A rigid arm socket needs padding between its roof and the wearer's forearm. Positions are in mm: y from the wrist, negative toward the elbow; x toward the thumb.

- The socket is an arch, open below. Its roof turns into the side walls with a 17 mm radius. The walls stand at x = -28 and 26 at the wrist, and at -29.6 and 39.4 at y = -134.
- Between socket and arm there are 3 mm.
- Two straps pass through slots in both walls, at y = -1.5 to -54.5 and -70.5 to -123.5. The slots' upper edge is 8 mm below the roof and must stay clear.
- A muscle sensor, 20.7 by 52.3 mm, sits in the roof at x = 5.3, y = -100, long side along the arm. It must touch the skin.
- A charging opening begins at y = -157.7 and stays free.
- Worn on skin for hours, dry. 60 a year.

The liner has to pad the roof without covering the strap slots or the sensor. I cut it from 3 mm foam sheet, which fills the gap, and glue it in. A laser cuts any outline, so each wearer's size costs only a new drawing.

It runs from y = -134 to -1. Beside the straps the sheet follows the roof's rounding for only 46°, which ends it just above the slots. Between the straps there are 16 mm of plain wall. There a flap 10 mm wide goes the full 90° round and 15 mm down each side, so the walls are padded too, with 3 mm left to each strap.

The sensor gets a notch 21.7 mm wide, 0.5 mm clear on each side. The notch is open to the rear edge, as a closed window would leave a strip only 7 mm wide there.

The part in build123d (millimetres):

```python
"""Forearm liner."""

import math
from build123d import *

LINER = 3
ARM_R = 17
ARM_ROWS = [(-170, -30, 43), (0, -28, 26), (33, -30.5, 27.5)]  # y and the side walls: at the rear, at the wrist, at the heel of the hand
ARM_LINER_Y = (-134, -1)
ARM_LINER_ARC = 46
ARM_LINER_LEG = 15
STRAP_W = 53
STRAPS = {"Front": (-54.5, -25.8, 24, -37.5, 67.5, 25), "Rear": (-123.5, -27, 31.5, -37.5, 63, 25)}
SENSOR = (20.7, 52.3, 4)
SENSOR_AT = (5.3, -100)


def polar(r, angle):
    return r * math.cos(math.radians(angle)), r * math.sin(math.radians(angle))


def arm_wall(side, y):
    """Where the socket's left (-1) or right (1) wall stands at y, and the axis of its rounding."""
    (y0, *rear), (y1, *front) = ARM_ROWS[:2] if y <= ARM_ROWS[1][0] else ARM_ROWS[1:]
    slope = (front[side > 0] - rear[side > 0]) / (y1 - y0)
    x = rear[side > 0] + slope * (y - y0)
    return x, x - side * ARM_R * math.hypot(1, slope)


def flanged_sheet(outline, flanges, radius):
    """outline runs anticlockwise; a flange (from, to, angle, leg) curls up from a stretch of it."""
    with BuildPart() as sheet:
        with BuildSketch():
            Polygon(*outline, align=None)
        extrude(amount=LINER)
        for a, b, angle, leg in flanges:
            way = (Vector(b) - Vector(a)).normalized()
            with BuildSketch(Plane(Vector(b) + Vector(0, 0, radius), x_dir=way.cross(Vector(0, 0, 1)), z_dir=-way)):
                Circle(radius)
                Circle(radius - LINER, mode=Mode.SUBTRACT)
                Polygon((0, 0), (0, -2 * radius), polar(2 * radius, angle / 2 - 90), polar(2 * radius, angle - 90), align=None, mode=Mode.INTERSECT)
                if leg:
                    with Locations((radius, 0)):
                        Rectangle(LINER, leg, align=(Align.MAX, Align.MIN))
            extrude(amount=math.dist(a, b))
    return sheet.part


def arch_flat(left, right, shapes):
    """A liner of the arch, seen from the limb, so that x is mirrored. Between each two y of a side stands a flange of one shape."""
    edge = lambda side, y: (-arm_wall(side, y)[1], y)
    flanges = [(edge(-1, a), edge(-1, b), *shape) for a, b, shape in zip(left, left[1:], shapes)]
    flanges += [(edge(1, b), edge(1, a), *shape) for a, b, shape in zip(right, right[1:], shapes)][::-1]
    return [edge(-1, left[0]), edge(-1, left[-1]), edge(1, right[-1]), edge(1, right[0])], flanges, ARM_R


def arm_liner_flat():
    """Flaps line the side walls between the straps; a notch from the rear frees the sensor."""
    rear, front = ARM_LINER_Y
    ys = [rear, STRAPS["Rear"][0] + STRAP_W + 3, STRAPS["Front"][0] - 3, front]
    outline, flanges, radius = arch_flat(ys, ys, [(ARM_LINER_ARC, 0), (90, ARM_LINER_LEG), (ARM_LINER_ARC, 0)])
    x, half, end = -SENSOR_AT[0], SENSOR[0] / 2 + 0.5, SENSOR_AT[1] + SENSOR[1] / 2 + 0.5
    return [*outline, (x - half, rear), (x - half, end), (x + half, end), (x + half, rear)], flanges, radius


result = flanged_sheet(*arm_liner_flat())
```
